At the back of the lower saloon of a 1:76 model bus, passengers sit over the wheels. Design that group of seats: at least 14 places, 12,000 sets a year, set in place by hand and not painted.

Two ABS wheel boxes carry them. Their flat tops are level and run from y = 100.4 to 147 behind the nose, and from 2.9 to 15 mm either side of the centreline. The aisle between them must stay open as far as y = 139. A peg 2 mm across and 1 mm high stands on each box at y = 112.8, 11 mm from the centreline.

Body lugs begin 14.2 mm from the centreline, beside the seats. A bulkhead closes the saloon at y = 146.4. The ceiling is 17.6 mm above the boxes. The seats carry no load in use.

Eight double seats, four a side, give 16 places at a pitch of 11.5 mm. I mould them in one piece of red ABS, so one placement sets them all.

The tray is 1 mm thick and U-shaped. Its two arms lie on the boxes and join across the aisle behind y = 139.5, between the last seats. It is 27.8 mm wide, which leaves 0.3 mm to the lugs, and ends 0.9 mm short of the bulkhead.

The boxes already raise the passengers, so the seats have no legs. The cushions lie 1.7 mm above the tray, and the headrests end 11.7 mm above the boxes. Backs taper upward and the cushions are hollowed from below, so a straight-pull tool makes the whole set.

Both pegs enter round 2.2 mm holes. They are only 22 mm apart, so shrinkage scatter is small. They fall in the gap between the first and second rows, clear of the hollows.

The part in FreeCAD (millimetres):

```python
"""Rear seats. They stand on the rear wheel boxes; the tray crosses the aisle between the last seats."""

from math import radians, tan
import FreeCAD as App
import Part
from FreeCAD import Vector

PEG_D = 2
PLAY = 0.1
SHEET = 1  # wall of the ABS mouldings
BOX_TOP = 15.4
SEAT_W, SEAT_T, SEAT_BACK, HEADREST, RECLINE = 5.5, 0.9, 8.8, (3.1, 1.9), 6  # the backs stand upright behind
SEAT_SPAN = (-4.2, 2.4)
SEAT_WALL = 1.15
CUSHION = 1.7
SIDES = (1, -1)
SEAT_X = 8.3
AISLE = 2.6
TRAY_HALF = 13.9
REAR_SEATS = [(s * SEAT_X, 108 + k * 11.5) for s in SIDES for k in range(4)]
REAR_PEGS = [(s * 11, 112.8) for s in SIDES]
THROUGH = 10
X_AXIS, Y_AXIS = Vector(1, 0, 0), Vector(0, 1, 0)


def prism(points, direction):
    return Part.Face(Part.makePolygon(points + points[:1])).extrude(direction)


def edges_along(shape, axis):
    return [e for e in shape.Edges if abs(e.tangentAt(e.FirstParameter).dot(axis)) > 0.9999]


def seat(places):
    """Faces -y and stands on z = 0, drafted to draw upward."""
    (front, rear), top = SEAT_SPAN, SEAT_BACK + HEADREST[1]
    draft = tan(radians(1))
    peak = rear - top * draft - SEAT_T
    half = places * SEAT_W / 2
    side = prism(
        [Vector(-THROUGH, y, z) for y, z in [
            (front, 0),
            (rear, 0),
            (peak + SEAT_T, top),
            (peak, top),
            (peak - (top - CUSHION) * tan(radians(RECLINE)), CUSHION),
            (front + 0.2, CUSHION),
        ]],
        X_AXIS * (2 * THROUGH),
    )
    side = side.makeFillet(0.6, [e for e in edges_along(side, X_AXIS) if abs(e.CenterOfMass.z - CUSHION) < 0.01])
    shoulder_half = half - SEAT_BACK * draft
    face = prism(
        [Vector(x, -THROUGH, z) for x, z in [
            (-half, 0), (half, 0), (shoulder_half, SEAT_BACK), (-shoulder_half, SEAT_BACK),
        ]],
        Y_AXIS * (2 * THROUGH),
    )
    face = face.makeFillet(0.6, [e for e in edges_along(face, Y_AXIS) if abs(e.CenterOfMass.z - SEAT_BACK) < 0.01])
    for k in range(places):
        headrest = Part.makeBox(
            HEADREST[0], 2 * THROUGH, 2 * HEADREST[1],
            Vector((k - (places - 1) / 2) * SEAT_W - HEADREST[0] / 2, -THROUGH, SEAT_BACK - HEADREST[1]),
        )
        face = face.fuse(headrest.makeFillet(0.5, edges_along(headrest, Y_AXIS)))
    return side.common(face.removeSplitter()).removeSplitter()


def seat_hollows(seats, places, z0, z1):
    """Drafted boxes, with their full size at z0."""
    front, rear = SEAT_SPAN
    height = z1 - z0
    draft = height * tan(radians(1))
    x = places * SEAT_W / 2 - SEAT_WALL
    y = (rear - front) / 2 - SEAT_WALL
    # A wedge narrows along its y axis, so it is turned upright
    hollow = Part.makeWedge(
        -x, 0, -y, -y + draft, -x + draft,
        x, height, y, y - draft, x - draft,
    ).rotated(Vector(0, 0, 0), X_AXIS, 90)
    return [hollow.translated(Vector(sx, sy + (front + rear) / 2, z0)) for sx, sy in seats]


(_, front), *_, (_, rear) = REAR_SEATS

# Double seats, hollow from below, moulded in one with the tray
tray = prism(
    [Vector(x, y, BOX_TOP) for x, y in [
        (-TRAY_HALF, front - 5),
        (-AISLE, front - 5),
        (-AISLE, rear - 3),
        (AISLE, rear - 3),
        (AISLE, front - 5),
        (TRAY_HALF, front - 5),
        (TRAY_HALF, rear + 3),
        (-TRAY_HALF, rear + 3),
    ]],
    Vector(0, 0, SHEET),
)
for x, y in REAR_PEGS:
    tray = tray.cut(Part.makeCylinder(PEG_D / 2 + PLAY, 3 * SHEET, Vector(x, y, BOX_TOP - SHEET)))

double_seat = seat(2)
result = tray.multiFuse([double_seat.translated(Vector(x, y, BOX_TOP + SHEET)) for x, y in REAR_SEATS])

for hollow in seat_hollows(REAR_SEATS, 2, BOX_TOP, BOX_TOP + SHEET + CUSHION - SEAT_WALL):
    result = result.cut(hollow)

result = result.removeSplitter()
Part.show(result)
```
